The gear drives the last stage of a two-stage planetary gearbox, where space is tight and torque is high: 23 Nm at every start and 35 Nm at peak, at 420 rpm. From its driven end at 0, it is fixed in the 5.5 mm thick cheek of the first carrier, which has 18 internal teeth of module 0.8, cut to 15.2 mm across their bottoms. Three 27-tooth planets, module 0.8 and 20°, mesh with it from 10.2 to 31.6 at a centre distance of 18 mm. On the way it passes a thrust washer of 16.2 mm bore, and it ends in a 17 mm bore with its floor at 33. It runs in grease. The ratio needs 18 teeth, and 3,000 gears are made a year.

The drive end needs a toothed joint of the same count and module as the gear, so I let the gear teeth run on and become the spline. The blank is turned down to 15.24 mm over the first 5.5 mm and hobbed from end to end. The hob needs no run-out, and the tips press into the carrier by 0.04 mm.

16MnCr5 is case-hardened, because the planets press the flanks with about 1,400 MPa at peak. The spline's tips are ground afterwards.

A slim gear driven from one end winds up. Over the 21.4 mm mesh, 35 Nm on a 12.4 mm root diameter twists it by about 0.002 rad, or 0.014 mm at the pitch circle. The driven end would then take most of the load. So each flank is relieved by 0.015 mm at the spline's end, fading to nothing at the free end. Where the mesh begins 0.010 mm of it is left, which takes up most of the wind-up. The 16 mm tips pass the washer.

CAD program (CadQuery, mm):

```python
"""Second sun. Its teeth run on, turned down, as the spline that is pressed into the first carrier; they are thinner toward it by the lead relief."""

from math import acos, cos, degrees, pi, radians, sin, tan
import cadquery as cq

EDGE = 0.3  # usual break of a turned edge
PRESS = 0.04  # shaft over hole, both ground or reamed
MODULE = 0.8
PRESSURE_ANGLE = 20
SUN_TEETH = 18
BACKLASH, ROOT_FILLET = 0.025, 0.3  # taken off each tooth; the tip radius of hob and broach
LEAD_RELIEF = 0.015  # off each flank of the second sun at its driven end, against its wind-up at peak torque
FIRST_FACE, SECOND_FACE = 11.4, 21.4
WASHER_THICK = 1
WASHER_SUNK = 0.7
PLANET_PLAY, CARRIER_PLAY = 0.3, 0.25  # end play in a window, and at each side of the first carrier
REAR_CHEEK = 3.5
FIRST_CHEEK = 5.5
PLANET_ROOM = WASHER_THICK - WASHER_SUNK + PLANET_PLAY / 2  # from a planet's face to the cheek
FIRST_WINDOW = FIRST_FACE + 2 * PLANET_ROOM
FIRST_CAGE = REAR_CHEEK + FIRST_WINDOW + FIRST_CHEEK
SPLINE_TIP = 15.2
X_FIRST_CAGE = 47.2
FRONT_THRUST = (16.2, 25, 0.5)
X_SECOND_CAGE = X_FIRST_CAGE + FIRST_CAGE + FRONT_THRUST[2] + CARRIER_PLAY


def polar(radius, angle):
    return cq.Vector(radius * cos(radians(angle)), radius * sin(radians(angle)), 0)


def flank(teeth, root, tip, thinning):
    """Points (radius, half angle of the tooth) up an involute flank."""
    pitch = MODULE * teeth / 2
    base = pitch * cos(radians(PRESSURE_ANGLE))
    involute = lambda r: tan(acos(base / r)) - acos(base / r)
    start = max(root, base)
    radii = [start + (tip - start) * k / 4 for k in range(5)]
    return [(r, degrees((pi * MODULE / 2 - thinning) / (2 * pitch) + involute(pitch) - involute(r))) for r in radii]


def toothed(teeth, root, tip, thinning):
    """An involute outline with a tooth on +X."""
    side = flank(teeth, root, tip, thinning)
    step = 360 / teeth
    start, low = side[0]
    foot, top = low + degrees(ROOT_FILLET / root), side[-1][1]
    tooth = []
    for hand in (-1, 1):
        tooth.append(cq.Edge.makeSpline([polar(r, hand * a) for r, a in side]))
        tooth.append(cq.Edge.makeTangentArc(polar(start, hand * low), polar(-1, hand * low), polar(root, hand * foot)))
    tooth.append(cq.Edge.makeThreePointArc(polar(tip, -top), polar(tip, 0), polar(tip, top)))
    tooth.append(cq.Edge.makeThreePointArc(polar(root, foot), polar(root, step / 2), polar(root, step - foot)))
    axis = cq.Vector(0, 0, 0), cq.Vector(0, 0, 1)
    return cq.Wire.assembleEdges([edge.rotate(*axis, k * step) for k in range(teeth) for edge in tooth])


def tip_diameter(teeth):
    return MODULE * (teeth + 2)


def spur(teeth, relief=0.0):
    return toothed(teeth, MODULE * (teeth / 2 - 1.25), tip_diameter(teeth) / 2 + EDGE / 3, BACKLASH + 2 * relief)


X_SECOND_PLANETS = X_SECOND_CAGE + REAR_CHEEK + PLANET_ROOM
X_SECOND_SUN = X_FIRST_CAGE + FIRST_CAGE - FIRST_CHEEK
LENGTH = X_SECOND_PLANETS + SECOND_FACE - X_SECOND_SUN
SPLINE_RADIUS = (SPLINE_TIP + PRESS) / 2
TIP_RADIUS = tip_diameter(SUN_TEETH) / 2

blank = (
    cq.Workplane("XZ")
    .polyline(
        [
            (0, 0),
            (SPLINE_RADIUS - EDGE, 0),
            (SPLINE_RADIUS, EDGE),
            (SPLINE_RADIUS, FIRST_CHEEK),
            (TIP_RADIUS - EDGE, FIRST_CHEEK),
            (TIP_RADIUS, FIRST_CHEEK + EDGE),
            (TIP_RADIUS, LENGTH - EDGE),
            (TIP_RADIUS - EDGE, LENGTH),
            (0, LENGTH),
        ]
    )
    .close()
    .revolve(360, (0, 0, 0), (0, 1, 0))
)

teeth = cq.Solid.makeLoft(
    [
        spur(SUN_TEETH, LEAD_RELIEF).translate(cq.Vector(0, 0, -EDGE)),
        spur(SUN_TEETH).translate(cq.Vector(0, 0, LENGTH + EDGE)),
    ],
    True,
)

result = blank.intersect(cq.Workplane(obj=teeth))
```
